Users want to see the glow in our plasma cleaner, but the window in its door needs protection. This part covers the sight hole from the chamber's side. It ends the electric field of the live tray, keeps plasma off the glass, and still lets people look in.

Datum is the door's inner face, on the window's axis:

- Sight hole: 32 mm across. The glass lies 9 mm farther out.
- Door: bare, earthed aluminium round the hole, with four M3 threads at 31 mm radius, every 90°.
- Room: the shut door faces a chamber opening 89 mm high, and the part must go into it.

The tray carries 565 V at 50 kHz. Expect oxygen and CF4 plasma, a pressure below 1 mbar and about 60 °C at the door. Whatever covers the surface must not burn off or give off gas. It carries no load. We need 150 a year.

Shielding wants closed metal and viewing wants holes, so this is a perforated disc. I cut it from 0.5 mm 5052-H32; nothing loads it, and a thin sheet hides less of a slanting view.

The disc is 72 mm across, which takes in the four screws at 31 mm radius and passes the 89 mm opening. Over the sight hole it has 69 holes of 2 mm at 3 mm pitch. They open 69 × 3.14 = 217 mm², 27% of the 32 mm view, and leave webs of 1 mm that stay at earth.

The surface is hard anodised, 40 µm thick. The layer is an oxide, so oxygen plasma can't burn it, and its dark grey reflects less room light than bare metal. I leave out dye, which is organic and would suffer in the plasma. The layer also insulates, so the metal is kept bare under the screws that earth it.

The model, in OpenSCAD:

```openscad
// Window screen. Earthed and perforated: it keeps the field in and the plasma off the glass.

$fn = 96;

CLEARANCE_M3 = 3.4;
SIGHT_D = 32;
SCREEN_D = 72;
SCREEN_T = 0.5;
SCREEN_SCREW_R = 31;
MESH_ROWS = 9;
MESH_PITCH = 3;
MESH_HOLE = 2;
SCREEN_SCREWS = [for (d = [[1, 0], [0, 1], [-1, 0], [0, -1]]) d * SCREEN_SCREW_R];

// Evenly spaced about zero.
function row(count, pitch) = [for (k = [0 : count - 1]) (k - (count - 1) / 2) * pitch];

mesh = row(MESH_ROWS, MESH_PITCH);

module screen() {
    linear_extrude(SCREEN_T)
        difference() {
            circle(d = SCREEN_D, $fn = 192);
            for (p = SCREEN_SCREWS)
                translate(p) circle(d = CLEARANCE_M3);
            for (x = mesh, y = mesh)
                if (norm([x, y]) < (SIGHT_D - MESH_HOLE) / 2)
                    translate([x, y]) circle(d = MESH_HOLE);
        }
}

screen();
```
